A stack of fuel cells, 64 × 96 mm in section, is squeezed between two of these; 20 a year. From the middle of the inner face, with x across the 64, y up and z outward, four M3 tie rods in 4 mm sleeves pass at (±13, ±42) and pull about 1 kN each. There is 12 mm of room outward, rod ends and nuts included.

Hydrogen at 0.5 bar has to get from a valve on the side at x = 32 to the cells' 5 mm gas passage at (0, 40); their other passage, at (0, −40), stays shut at this end. The valve seals with a 7 mm O-ring centred at y = −31, z = 5, and has two M2 screws 17 mm apart along y. The stack's housing is held by M3 screws entering the top and bottom edges at x = ±22, z = 5. A soft gasket covers the inner face. It flies, so weight counts.

The plate is both beam and gas manifold, so I mill it from 6061, 10 mm thick. Recesses 5 mm deep sink the washers and nuts below the outer face.

Gas enters by a 4 mm bore from the side, meets a 5 mm well, and runs up a groove 4 mm wide and 2.5 mm deep that the gasket closes. No cross drilling needs plugging. The same plate, turned upside down, serves at the other end as the outlet, from the cells' lower passage.

Two pockets 6 mm deep save 38 g and leave a 4 mm floor, 1.5 mm over the groove. With 4 kN spread over 96 mm and rods 84 mm apart, the middle bends with 2,000 × (42 − 24) = 36,000 N mm, or about 113 MPa in the pocketed section. That is safe, but the plate bows by nearly 0.2 mm, so the pressure across the cells has to be tested.

The model, in CadQuery:

```python
"""End plate. Its inner face lies on z = 0."""

import cadquery as cq

PITCH = {2: 0.4, 2.5: 0.45, 3: 0.5, 4: 0.7, 5: 0.8}
CELL = (64, 96)
END_W, END_T = 64, 10
END_POCKET, END_POCKET_V, END_POCKET_DEPTH = (50, 24), 14, 6
TIE_RODS, TIE_HOLE, TIE_RECESS = (26, 84), 4.2, (9.5, 5)
MANIFOLD_V = 40
GAS_PORT_V = 31
SKIN_SCREW_X = 22
SOLENOID_SCREWS = 17
SOLENOID_THREAD = 5


def corners(width, height):
    return [(i * width / 2, j * height / 2) for i in (-1, 1) for j in (-1, 1)]


def tapped_hole(at, size, depth):
    """A blind thread downward from the workplane, drilled three pitches deeper."""
    thread = at.circle(size / 2).extrude(-depth)
    drill = at.circle((size - PITCH[size]) / 2).extrude(-(depth + 3 * PITCH[size]))
    return thread.union(drill)


GAS_WELL, GAS_GROOVE = (5, 6.5), (4, 2.5)  # width and depth
PORT_BORE, SKIN_THREAD = 4, 8

pockets = (
    cq.Sketch()
    .push([(0, -END_POCKET_V), (0, END_POCKET_V)])
    .rect(*END_POCKET)
    .reset()
    .vertices()
    .fillet(4)
)
plate = (
    cq.Workplane("XY")
    .box(END_W, CELL[1], END_T, centered=(True, True, False))
    .faces(">Z")
    .workplane(origin=(0, 0, END_T))
    .placeSketch(pockets)
    .cutBlind(-END_POCKET_DEPTH)
    .pushPoints(corners(*TIE_RODS))
    .cboreHole(TIE_HOLE, TIE_RECESS[0], TIE_RECESS[1])
)

gas_well = cq.Workplane("XY").center(0, -GAS_PORT_V).circle(GAS_WELL[0] / 2).extrude(GAS_WELL[1])
gas_groove = (
    cq.Workplane("XY")
    .center(0, (MANIFOLD_V - GAS_PORT_V) / 2)
    .slot2D(MANIFOLD_V + GAS_PORT_V + GAS_GROOVE[0], GAS_GROOVE[0], 90)
    .extrude(GAS_GROOVE[1])
)  # to the far manifold: gas runs down the cells, and the purge draws their water from below
plate = plate.cut(gas_well).cut(gas_groove)

seat = cq.Workplane("YZ", origin=(END_W / 2, -GAS_PORT_V, END_T / 2))  # the valve's seat
plate = plate.cut(seat.circle(PORT_BORE / 2).extrude(-END_W / 2))
for y in (-SOLENOID_SCREWS / 2, SOLENOID_SCREWS / 2):
    screw = cq.Workplane("YZ", origin=(END_W / 2, -GAS_PORT_V + y, END_T / 2))
    plate = plate.cut(tapped_hole(screw, 2, SOLENOID_THREAD))

for x, y in corners(2 * SKIN_SCREW_X, CELL[1]):
    screw = cq.Workplane(cq.Plane(origin=(x, y, END_T / 2), xDir=(1, 0, 0), normal=(0, y, 0)))
    plate = plate.cut(tapped_hole(screw, 3, SKIN_THREAD))

result = plate
```
